- Push-pull link along a robot's forearm, between a crank and the wrist. It keeps the tool level.
- Pin centres 600 mm apart, matched to the forearm within 0.1 mm.
- Datum: the end face of the crank's boss, which lies outboard of the link. The wrist's boss lies inboard, and its end face is 24 mm inboard of the crank's.
- Keep 2 mm clear of either face.
- The pins are 15.012 mm across and turn with the link. At each end a screw clamps the eye with 14 kN between a 23.5 mm spacer and a 40 mm washer.
- Force: 545 N, pushing or pulling.
- It rides far out on the arm, so mass counts. Dusty, indoors.
- 300 a year.

A 600 mm strut that pushes as well as pulls has to resist buckling. I give it an I-section, 25 mm deep and 16 mm wide, with 3.5 mm flanges and an 8 mm web. Its weaker direction has about 3160 mm⁴, so it buckles at π² x 70,000 x 3160 / 600² = 6 kN, eleven times the load.

Sand-cast in aluminium A356, it stays light, and its pockets cost nothing after the pattern. Both eyes are bored in one set-up, which holds the 600 mm.

The eyes are about 45 mm across, enough to seat the 40 mm washers. Both outer faces lie 2 mm from the crank's plane. The wrist eye is 20 mm long and ends 2 mm short of the wrist's boss. The crank eye is 30 mm long. The bores are 15.03 mm, so the pins slide in and the end screws do the holding. Two small holes in the web take the machining fixture's screws.

The part in FreeCAD (millimetres):

```python
"""Upper link. Its origin lies on the axis of the crank's pin, 77 mm inboard of the datum; y points outboard, and the wrist lies toward -x."""

import math
import FreeCAD as App
import Part
from FreeCAD import Vector

FOREARM = 600
DRAFT, STOCK, LEAD = 1.1, 2.5, 0.5  # degrees; machining stock; lead-in chamfer
PRESS = 0.03
SMALL_TOOLING_HOLE = 4.2
TOOLING_FROM_EYE = 36
EYE_GAP = 2
FRONT_BOSS_Y = (122, 77)
WRIST_BOSS_Y = (26, 53)
EYE, EYE_LENGTH, LONG_EYE_LENGTH = 44, 20, 30
LINK_RIM = 3.5
LINK_RECESS = 3
UPPER_LINK_Y, UPPER_LINK_DEPTH = (57, 73), 25
LINK_BEARING = (15, 28, 7)
X, Y, Z = Vector(1, 0, 0), Vector(0, 1, 0), Vector(0, 0, 1)


def lean(depth, draft=DRAFT):
    """What the draft takes off a wall of that depth."""
    return abs(depth) * math.tan(math.radians(draft))


def rounded_box(size, radius, z=0):
    """A rectangular wire with round corners, centred on the z axis."""
    a, b = size[0] / 2 - radius, size[1] / 2 - radius
    centres = ((a, b), (-a, b), (-a, -b), (a, -b))
    arcs = [Part.makeCircle(radius, Vector(x, y, z), Z, 90 * k, 90 * (k + 1)) for k, (x, y) in enumerate(centres)]
    edges = []
    for here, then in zip(arcs, arcs[1:] + arcs[:1]):
        edges.append(here)
        edges.append(Part.makeLine(here.valueAt(here.LastParameter), then.valueAt(then.FirstParameter)))
    return Part.Wire(edges)


def drafted(size, radius, length, edge, draft):
    """A rounded box drawn up from XY by length, leaning in by the draft, with its far edge rounded."""
    inset = lean(length, draft)
    far = rounded_box((size[0] - 2 * inset, size[1] - 2 * inset), radius - inset, length)
    solid = Part.makeLoft([rounded_box(size, radius), far], True, True)
    return solid.makeFillet(edge, [e for e in solid.Edges if e.CenterOfMass.z > length - 0.01])


def web(span, depth, edge, draft):
    """A cast plate between two values of y, drafted both ways from the parting."""
    low, high = span
    parting = (low + high) / 2
    wide = depth / 2
    narrow = wide - lean(high - parting, draft)
    corners = [(low, -narrow), (parting, -wide), (high, -narrow), (high, narrow), (parting, wide), (low, narrow)]
    points = [Vector(0, y, z) for y, z in corners]
    solid = Part.Face(Part.makePolygon(points + points[:1])).extrude(X * -FOREARM)
    rims = [e for e in solid.Edges if e.Length > FOREARM - 1 and abs(e.CenterOfMass.y - parting) > 1]
    return solid.makeFillet(edge, rims)


def boss(d, span, parting, x):
    """A boss along y, machined at both ends: d across at the longer end of its casting, and widest at the parting."""
    near, far = span
    widest = d / 2 + max(lean(parting - near + STOCK), lean(far + STOCK - parting))
    centre = Vector(x, parting, 0)
    inboard = Part.makeCone(widest, widest - lean(parting - near), parting - near, centre, -Y)
    outboard = Part.makeCone(widest, widest - lean(far - parting), far - parting, centre, Y)
    return inboard.fuse(outboard)


def pin_bore(span, x):
    """A bore right through an eye, with a lead-in at its outboard end."""
    r = (LINK_BEARING[0] + PRESS) / 2
    near, far = span
    bore = Part.makeCylinder(r, far - near + 2, Vector(x, near - 1, 0), Y)
    return bore.fuse(Part.makeCone(r + LEAD, r, LEAD, Vector(x, far, 0), -Y))


CRANK_EYE_Y = (FRONT_BOSS_Y[1] - EYE_GAP - LONG_EYE_LENGTH, FRONT_BOSS_Y[1] - EYE_GAP)
WRIST_EYE_Y = (WRIST_BOSS_Y[1] + EYE_GAP, WRIST_BOSS_Y[1] + EYE_GAP + EYE_LENGTH)
UPPER_LINK_EYES = ((0, CRANK_EYE_Y), (-FOREARM, WRIST_EYE_Y))
UPPER_LINK_TOOLING = (-TOOLING_FROM_EYE, TOOLING_FROM_EYE - FOREARM)

link = web(UPPER_LINK_Y, UPPER_LINK_DEPTH, edge=1.5, draft=3)

recess = drafted((FOREARM - EYE - 6, UPPER_LINK_DEPTH - 2 * LINK_RIM), 4, LINK_RECESS + 1, 2.5, draft=12)
for y, angle in zip(UPPER_LINK_Y, (-90, 90)):
    place = App.Placement(Vector(-FOREARM / 2, y, 0), App.Rotation(X, angle))
    link = link.cut(recess.transformed(place.toMatrix()))

bosses = [boss(EYE + 1, span, sum(UPPER_LINK_Y) / 2, x) for x, span in UPPER_LINK_EYES]
link = link.multiFuse(bosses).removeSplitter()

for x in UPPER_LINK_TOOLING:
    link = link.cut(Part.makeCylinder(SMALL_TOOLING_HOLE / 2, UPPER_LINK_Y[1] - UPPER_LINK_Y[0], Vector(x, UPPER_LINK_Y[0], 0), Y))
for x, span in UPPER_LINK_EYES:
    link = link.cut(pin_bore(span, x))

result = link.removeSplitter()
Part.show(result)
```
